At the tip of a level forearm, 40 mm wide and 60 mm deep, an upright wrist housing of 60 mm diameter hangs 98 mm below the forearm's underside. A push on the tool's handles puts 190 N m into this joint, which needs bracing from below. The brace also serves as the wrist's end stop: a finger turning with the tool, 15 mm wide and 32.5 to 40.5 mm from the housing's axis and from 31 mm below the underside downward, strikes its flanks with 2.2 kN. A cable tie for a hose loop must pass through the corner between forearm and housing. A hose slot begins 177 mm from the axis. 60 a year.

A triangular plate does all three jobs. It is laser-cut from 8 mm S235 and welded on the centre line, under the forearm and against the housing.

It runs 92 mm down the housing, so the braced joint is 152 mm deep where the forearm alone gives 60. Along the forearm it runs 125 mm, ending 155 mm from the axis and 22 mm short of the hose slot.

The lower tip is left 12 mm wide. That carries the flank out to 42 mm from the axis, past the finger's outer edge, so the finger has 61 mm of upright flank beside it and not a sloping edge. It comes in at 20° to the plate and strikes with its inner edge, 33 mm from the axis, close to the housing, where the plate hardly bends. A fillet with 4 mm legs would reach out to 34 mm there, and the finger would strike the weld's slope and not a flat flank. So the plate's edge along the housing is bevelled by 3 mm on both flanks, and the seam fills the bevels and is dressed flush with the flanks.

The inner corner is clipped by 14 mm. The tie goes through there, and the clip also clears the seam round the forearm's end.

CAD program (FreeCAD, mm):

```python
"""Gusset. Origin: the corner between the forearm's underside and the housing, 30 mm from the housing's axis; +x points to the axis, +y up, and z runs through the thickness from one flank."""

import FreeCAD as App
import Part
from FreeCAD import Vector

GUSSET_T, GUSSET_L, GUSSET_H, GUSSET_CLIP = 8, 125, 92, 14
GUSSET_BEVEL = 3  # along the housing; the seam fills it and is dressed flush, as the finger strikes there


def outline(*corners):
    """A face through corners (x, y)."""
    points = [Vector(x, y, 0) for x, y in corners]
    return Part.Face(Part.makePolygon(points + points[:1]))


gusset = outline((-GUSSET_CLIP, 0), (0, -GUSSET_CLIP), (0, -GUSSET_H), (-12, -GUSSET_H), (-GUSSET_L, -4), (-GUSSET_L, 0)).extrude(Vector(0, 0, GUSSET_T))
housing_edges = [e for e in gusset.Edges if abs(e.CenterOfMass.x) < 0.01 and e.BoundBox.YLength > 1]
gusset = gusset.makeChamfer(GUSSET_BEVEL, housing_edges)

result = gusset
Part.show(result)
```
